This shaft carries the motor's torque to a strain wave reducer in a robot joint, with cables passing through its middle. Distances run rearward from the face where the reducer's wave plug seats.
- Wave plug: bore 60 mm, four M4 screws on a 73 mm circle.
- Ball bearings 60 x 78 x 10 at 8 to 18 and at 27 to 37 mm, with an oil seal's lip between them. The shaft goes in through this seal rear end first.
- Rotor yoke, bore 57 mm, pressed on from 37 to 85 mm, with a 1.5 mm snap ring behind it.
- Encoder hub, bore 55 mm, on the rear end at 105.9 mm, held by two set screws 90° apart.
- A dust seal, for 55 mm, goes on over the rear end, between yoke and hub at 94 to 98 mm.
- A second seal, for 60 mm, goes on lip first over the front end, between −19.5 and −26.5 mm.
- A 42 mm tube, which turns slowly with the joint, must pass through freely.
- 2,620 rpm, 12 N m from the brake, 480 N of thrust either way.
- 1,000 a year.

Seal lips and bearing seats set the material: 42CrMo4 tube, turned, hardened and ground.

The bore is 50 mm, 4 mm clear of the tube all round. At the yoke's seat the wall is 3.5 mm, and 12 N m gives less than 1 MPa of shear there, so the diameters come from the bore and not from strength.

Seats step down toward the rear, 60, 57 and 55 mm, so each piece passes the smaller seats behind its own freely. The front bearing comes from the rear up to a collar 83 mm across, which takes the rearward thrust and carries the M4 threads. The seal's track is ground to 59.9 mm, so that bearing passes without scratching it.

The yoke's seat is 57.035 mm for the press fit and ends in a square shoulder. Forward thrust goes through the yoke into the rear bearing, and a groove behind the yoke takes the snap ring that keeps it from slipping back. Two flats, 0.5 mm deep, keep the set screws' burrs off the hub's seat. A 30° ramp on the nose opens the second seal's lip.

The other two seals have no such ramp on the shaft. Left bare, the yoke's shoulder, 1.5 mm high with a 0.3 mm chamfer, can cut the oil seal's lip and let grease through to the brake; the rear end and the flats can cut the dust seal's. So each seal is fitted over a smooth sleeve with a tapered end, which is then drawn off rearward; the shaft's drawing calls for both. The oil seal's sleeve is 60 mm outside and is pushed up to the shoulder before the shaft goes in. It runs on over the hub's seat and tapers there to 56 mm, like the nose; over the yoke's seat alone it could not get below 57 mm. The dust seal's sleeve has a 0.2 mm wall and reaches 6 mm onto the shaft, past the flats, which are 4.7 mm long, and short of the seal. Behind the rear end it tapers to 51 mm.

The part in build123d (millimetres):

```python
"""Large shaft. z points forward, and the face where the wave plug seats lies at z = 43."""

import math
from types import SimpleNamespace as Sizes
from build123d import *

LEAD_IN = 0.5
BEARING_PRESS = 0.01
TRACK_RELIEF = 0.1
HUB_PLAY = 0.02


def actuator(**given):
    a = Sizes(**given)
    a.floor = STACK_TOP + a.coil + COIL_CLEAR - COIL_NEST
    a.shim_seat = a.floor + a.bearing_w + SHIM_T
    a.seal_seat = a.shim_seat + SEAL_WEB
    a.bearing_seat = a.seal_seat + a.seal_w + 0.5
    a.boss_top = a.bearing_seat + a.bearing_w
    a.collar_top = a.boss_top + 1 + a.collar
    a.face = a.flange + a.reducer  # of the circular spline
    a.out = a.face + a.cover  # where the next link seats
    a.heads = a.flange + a.ring + a.mount_screw[0] + 2  # clear of the frame's screws
    a.stack_end = STACK_TOP - a.stack
    a.brake_top = a.stack_end - a.coil - 1.5
    a.core_top = a.brake_top - 3 * a.plate - 0.5
    a.frame_end = a.core_top - SPIGOT
    a.brake_end = a.brake_top - a.brake
    a.dust_seat = a.brake_end + 2.5 + DUST_SEAL_W
    a.rear = a.brake_end - CAP_DEPTH
    a.hub_end = a.rear + CAP_WALL + 1
    a.shaft_end = a.hub_end + HUB_STOP
    a.yoke_end = a.brake_top - 2 * a.plate - 1.5
    a.seat_end = a.yoke_end - SNAP_GROOVE - SNAP_LAND
    a.drive_d, a.drive_flats, a.hub_d = a.brake_bore - 2, a.brake_bore - 5, a.hub_seat + 6
    a.track = a.journal - TRACK_RELIEF  # the front bearing passes over it without touching
    a.frame_spigot, a.cover_spigot = a.flex + 8, a.flex + 1
    a.nose = a.face - SPIGOT + a.seal_w + 0.5
    a.seal_floor = a.nose + 0.5
    a.o_ring, a.output_o_ring = a.spline - 4, a.flex + 3  # each inside its bolt circle
    a.bush_seat = a.rear + CAP_WALL
    a.tube_start, a.tube_end = a.bush_seat, a.seal_floor + TUBE_SEAT
    a.tube_bore, a.tube_spigot = a.tube - 2 * TUBE_WALL, a.tube - 1
    a.lead_r = a.stator / 2 - a.coil + 0.5
    return a


STACK_TOP = -2
SPIGOT = 1.5
COIL_NEST = 2
SEAL_WEB = 1
SEAL_RAMP = 30
DUST_SEAL_W = 4
COIL_CLEAR = 2
SHIM_T = 0.5
SNAP_DEPTH = 0.75
SNAP_GROOVE = 1.6
SNAP_LAND = 1.6
TUBE_WALL = 1.5
TUBE_SEAT = 7
CAP_DEPTH = 11.5
CAP_WALL = 1.5
PLUG_ANGLES = (45, 135, 225, 315)
HUB_LENGTH = 10
HUB_STOP = 3.6
SET_SCREW_ANGLES = (180, 270)
SET_SCREW_Z = 6.3
SHAFT_FLAT = 0.5
LARGE = actuator(
    name="Large", gear=45, ratio=120, rated=523, peak=1070, torque=6.8, brake_torque=12, amps=8, wire="AWG16", plug="Mini-Fit 2x4", lead_d=6,
    od=190, flange=12, body=164, seat=12, mount_circle=178, mount_angles=range(15, 360, 30), mount_screw=(6, 55), unit_screw=(6, 40),
    ring=32, reducer=52, spline=156, flex=115, out_circle=140, out_angles=range(15, 360, 30), out_screw=(8, 35), cover=9, pilot=92, web=12, dowel=(6, 20), out_dowel=(270,), cover_angles=(30, 210),
    bore=50, journal=60, bearing="6812", bearing_d=78, bearing_w=10, seal_d=72, seal_w=7, collar=7, plug_circle=73, plug_screw=(4, 16), tube=42,
    yoke_seat=57, press=0.035, hub_seat=55, stator=140, stack=22, gap_d=108, coil=8, nest=16, rotor_bore=92, brake=24, brake_bore=70, plate=3.5, brake_circle=151, brake_screw=(4, 16),
    grams=dict(flexspline=2400, spline=3150, wave=840, stator=1600, rotor=400, brake=1840, coil=330, disc=130, inner=30, outer=75, poles=17, snap=5))
DOWN = (Align.CENTER, Align.CENTER, Align.MAX)


def polar(d, angles):
    return [(d / 2 * math.cos(math.radians(t)), d / 2 * math.sin(math.radians(t))) for t in angles]


def spots(points, z=0, on=Location(), turn=Location()):
    return [on * Pos(x, y, z) * turn for x, y in points]


def nearest(sketch, x, y):
    return sketch.vertices().sort_by_distance((x, y, 0))[0]


def polygon(points):
    """A face through (x, y) or (x, y, corner radius)."""
    with BuildSketch(mode=Mode.PRIVATE) as shape:
        with BuildLine():
            Polyline(*[p[:2] for p in points], close=True)
        make_face()
        for x, y, radius in (p for p in points if len(p) == 3):
            fillet(nearest(shape, x, y), radius)
    return shape.sketch


def chamfered(points):
    """The outline with each corner (r, z, chamfer) cut off."""
    out = []
    for before, here, after in zip(points[-1:] + points, points, points[1:] + points[:1]):
        for other in (before, after) if len(here) == 3 else ():
            share = here[2] / math.dist(here[:2], other[:2])
            out.append((here[0] + (other[0] - here[0]) * share, here[1] + (other[1] - here[1]) * share))
        if len(here) == 2:
            out.append(here)
    return out


def turn(profile, on=Location(), mode=Mode.ADD):
    """Revolves the (r, z) outline about the z of 'on'."""
    revolve(on * (Plane.YZ * polygon(profile)), Axis.Z.located(on), mode=mode)


def drill(places, d, depth):
    with Locations(*places):
        Cylinder(d / 2, depth, align=DOWN, mode=Mode.SUBTRACT)


def band(inner, outer, z0, z1):
    return [(inner / 2, z0), (outer / 2, z0), (outer / 2, z1), (inner / 2, z1)]


def shaft_profile(a, stock=0):
    """From the rear: the seats of encoder hub, yoke and rear bearing, the seal's track, the front bearing's seat, the collar, and the nose with a ramp for the output seal's lip."""
    hub, yoke, journal, track, front = (d / 2 + stock for d in (a.hub_seat - HUB_PLAY, a.yoke_seat + a.press, a.journal, a.track, a.journal + BEARING_PRESS))
    if stock:  # the track is sunk by grinding
        journal = track = front
    collar, ramp = a.plug_circle / 2 + a.plug_screw[0] + 1, a.seal_w / 2
    tip = journal - ramp * math.tan(math.radians(SEAL_RAMP))
    return chamfered([(a.bore / 2, a.shaft_end, 0.3), (hub, a.shaft_end, LEAD_IN), (hub, a.seat_end - 1), (yoke, a.seat_end), (yoke, a.floor), (journal, a.floor, 0.3),
                      *dict.fromkeys([(journal, a.shim_seat), (track, a.shim_seat), (track, a.bearing_seat), (front, a.bearing_seat)]),
                      (front, a.boss_top), (a.journal / 2 + 1.7, a.boss_top), (a.journal / 2 + 1.7, a.boss_top + 1), (collar, a.boss_top + 1, 0.3),
                      (collar, a.collar_top, 0.3), (journal, a.collar_top), (journal, a.nose - ramp), (tip, a.nose), (a.bore / 2, a.nose, 0.3)])


def flat_end(a):
    return a.hub_end + SET_SCREW_Z + 2


def snap_groove(a):
    """Its whole width lies open behind the yoke."""
    return a.yoke_seat - 2 * SNAP_DEPTH, a.yoke_seat + 1, a.yoke_end - SNAP_GROOVE, a.yoke_end


a = LARGE

# The oil seal and the dust seal pass the shoulder, the rear end and the flats on fitting sleeves
with BuildPart() as shaft:
    turn(shaft_profile(a))
    turn(band(*snap_groove(a)), mode=Mode.SUBTRACT)
    drill(spots(polar(a.plug_circle, PLUG_ANGLES), a.collar_top), a.plug_screw[0], a.collar)
    with Locations(*[Rot(0, 0, angle) * Pos(a.hub_seat / 2 - SHAFT_FLAT, 0, flat_end(a)) for angle in SET_SCREW_ANGLES]):  # flats for the hub's set screws
        Box(2, a.hub_seat, HUB_LENGTH, align=(Align.MIN, Align.CENTER, Align.MAX), mode=Mode.SUBTRACT)

result = shaft.part
```
